- Joins a drone's landing leg to its pivot and lock.
- Datum: pivot axis; x outboard, z up along the leg.
- Two cheeks, 26.2 mm apart inside, stand on either side; their edge is 32 mm from the pivot.
- Axle: 4.9 mm, spanning the cheeks.
- Lock: from each side an M3 screw at x -27, z 0, reaching 6.5 mm in past the cheek.
- Leg: tube 16 mm outside, 14 mm inside, axis at x -13.5, top end at z 2.8; cross hole 2.7 mm along x at z -10.5, for an M2.5x22 bolt.
- Hard landing: 10.8 N m about the pivot, which is 400 N at the lock screws together.
- Outdoors, light.
- 600 a year.

Axle, tube and lock screws lie in a row, and the part has to tie them together within 32 mm of the pivot. I mill it from 6061-T6 at both ends, drill the cross holes in one jig and anodise it.

The tube goes 19.8 mm into a 16.1 mm bore and stands against a 1.2 mm floor, so landing loads don't rest on the bolt. Flats 18 mm apart seat the bolt's head and nut.

Toward the axle the head opens into a fork with 2.5 mm lugs, bored 5 mm. On the other side a cross bar 5.5 mm thick takes the lock screws in blind threads 7.5 mm deep. Fork and bar are 26.1 mm wide, which leaves 0.1 mm between the cheeks for turning. Seen along the leg, the joins between ring, fork and bar are blended at 2.5 mm.

CAD program (FreeCAD, mm):

```python
"""Leg head."""

from math import radians, sqrt, tan

import FreeCAD as App
import Part
from FreeCAD import Vector

M3 = 3
M25_CLOSE = 2.7
PITCH = {M3: 0.5}
THREAD_DEPTH = {M3: 7.5}  # blind threads
DRILL_DEPTH = {M3: 8.5}  # their tap drills, to the shoulder
LEAD_IN = 0.4
SCREW_Y = 10.6
LEG_OFFSET = 13.5
RAIL_W = 5  # width of the rail that holds each cheek from inside; its middle is SCREW_Y from the head's middle
CHEEK_GAP = 2 * SCREW_Y + RAIL_W
LOCK_R = 27
AXLE_SEAT = 5
HEAD_D, HEAD_L, HEAD_TOP, HEAD_W = 18.6, 21, 4, CHEEK_GAP - 0.1
HEAD_LUG, HEAD_FLATS, HEAD_BAR, HEAD_BLEND = 2.5, 18, 5.5, 2.5
HEAD_BORE, HEAD_FLOOR, HEAD_FLOOR_HOLE = 16.1, 1.2, 13  # the leg stands on a shoulder
FORK_X, WEB_X = -3, -5.6
CROSS_BOLT_Z = -10.5  # through head and leg, against twisting


def arc(start, centre, end):
    """The shorter arc from start to end round centre."""
    middle = (start - centre) + (end - centre)
    middle.normalize()
    return Part.Arc(start, centre + middle * (start - centre).Length, end).toShape()


def tapped_hole(d):
    """A blind tapped hole from z = 0 down: the thread at its major diameter, then the tap drill and its point."""
    core, thread, drill = (d - PITCH[d]) / 2, THREAD_DEPTH[d], DRILL_DEPTH[d]
    point = core * tan(radians(31))
    return Part.makeCylinder(d / 2, thread, Vector(0, 0, -thread)).multiFuse([
        Part.makeCylinder(core, drill - thread, Vector(0, 0, -drill)),
        Part.makeCone(0, core, point, Vector(0, 0, -drill - point)),
    ])


def head_yoke():
    """The head's top: a cross bar for the lock screws, a ring round the leg, and a fork on the axle."""
    half, fork_in = HEAD_W / 2, HEAD_W / 2 - HEAD_LUG
    z = -HEAD_TOP
    bar_back, bar_front = -LOCK_R - HEAD_BAR / 2, -LOCK_R + HEAD_BAR / 2
    ring_r, blend_r = HEAD_D / 2, HEAD_D / 2 + HEAD_BLEND
    leg = Vector(-LEG_OFFSET, 0, z)

    # centres of the blends from the ring into bar and web
    neck_x = bar_front + HEAD_BLEND
    neck = Vector(neck_x, sqrt(blend_r ** 2 - (neck_x + LEG_OFFSET) ** 2), z)
    web_x = WEB_X - HEAD_BLEND
    web = Vector(web_x, sqrt(blend_r ** 2 - (web_x + LEG_OFFSET) ** 2), z)
    ring_back = leg + (neck - leg) * (ring_r / blend_r)
    ring_front = leg + (web - leg) * (ring_r / blend_r)

    bar_end = Vector(bar_front, neck.y, z)
    web_end = Vector(WEB_X, web.y, z)
    lug_end = Vector(FORK_X + HEAD_BLEND, fork_in, z)
    fork_end = Vector(FORK_X, fork_in - HEAD_BLEND, z)
    wire = Part.Wire([
        arc(bar_end, neck, ring_back),
        arc(ring_back, leg, ring_front),
        arc(ring_front, web, web_end),
        Part.makePolygon([
            web_end,
            Vector(WEB_X, half, z),
            Vector(HEAD_TOP, half, z),
            Vector(HEAD_TOP, fork_in, z),
            lug_end,
        ]),
        arc(lug_end, Vector(FORK_X + HEAD_BLEND, fork_in - HEAD_BLEND, z), fork_end),
        Part.makePolygon([
            fork_end,
            Vector(FORK_X, 0, z),
            Vector(bar_back, 0, z),
            Vector(bar_back, half, z),
            Vector(bar_front, half, z),
            bar_end,
        ]),
    ])
    side = Part.Face(wire).extrude(Vector(0, 0, 2 * HEAD_TOP))
    return side.fuse(side.mirror(Vector(0, 0, 0), Vector(0, 1, 0))).removeSplitter()


def head_sleeve():
    z = HEAD_TOP - HEAD_L
    sleeve = Part.makeCylinder(HEAD_D / 2, HEAD_L, Vector(-LEG_OFFSET, 0, z))
    flats = Part.makeBox(HEAD_FLATS, 2 * HEAD_D, HEAD_L, Vector(-LEG_OFFSET - HEAD_FLATS / 2, -HEAD_D, z))
    return sleeve.common(flats)


sleeve, yoke, screw_hole = head_sleeve(), head_yoke(), tapped_hole(M3)
head = sleeve.fuse(yoke).removeSplitter()

bottom = Vector(-LEG_OFFSET, 0, HEAD_TOP - HEAD_L)
head = head.cut(Part.makeCylinder(HEAD_BORE / 2, HEAD_L - HEAD_FLOOR, bottom))
head = head.cut(Part.makeCylinder(HEAD_FLOOR_HOLE / 2, HEAD_L + 1, bottom))
head = head.cut(Part.makeCone(HEAD_BORE / 2 + LEAD_IN, HEAD_BORE / 2, LEAD_IN, bottom))

head = head.cut(Part.makeCylinder(AXLE_SEAT / 2, 2 * HEAD_W, Vector(0, -HEAD_W, 0), Vector(0, 1, 0)))
for side in (-1, 1):
    place = App.Placement(Vector(-LOCK_R, side * HEAD_W / 2, 0), App.Rotation(Vector(1, 0, 0), -side * 90))
    head = head.cut(screw_hole.transformed(place.toMatrix()))
head = head.cut(
    Part.makeCylinder(M25_CLOSE / 2, 2 * HEAD_D, Vector(-LEG_OFFSET - HEAD_D, 0, CROSS_BOLT_Z), Vector(1, 0, 0))
)

result = head.removeSplitter()
Part.show(result)
```
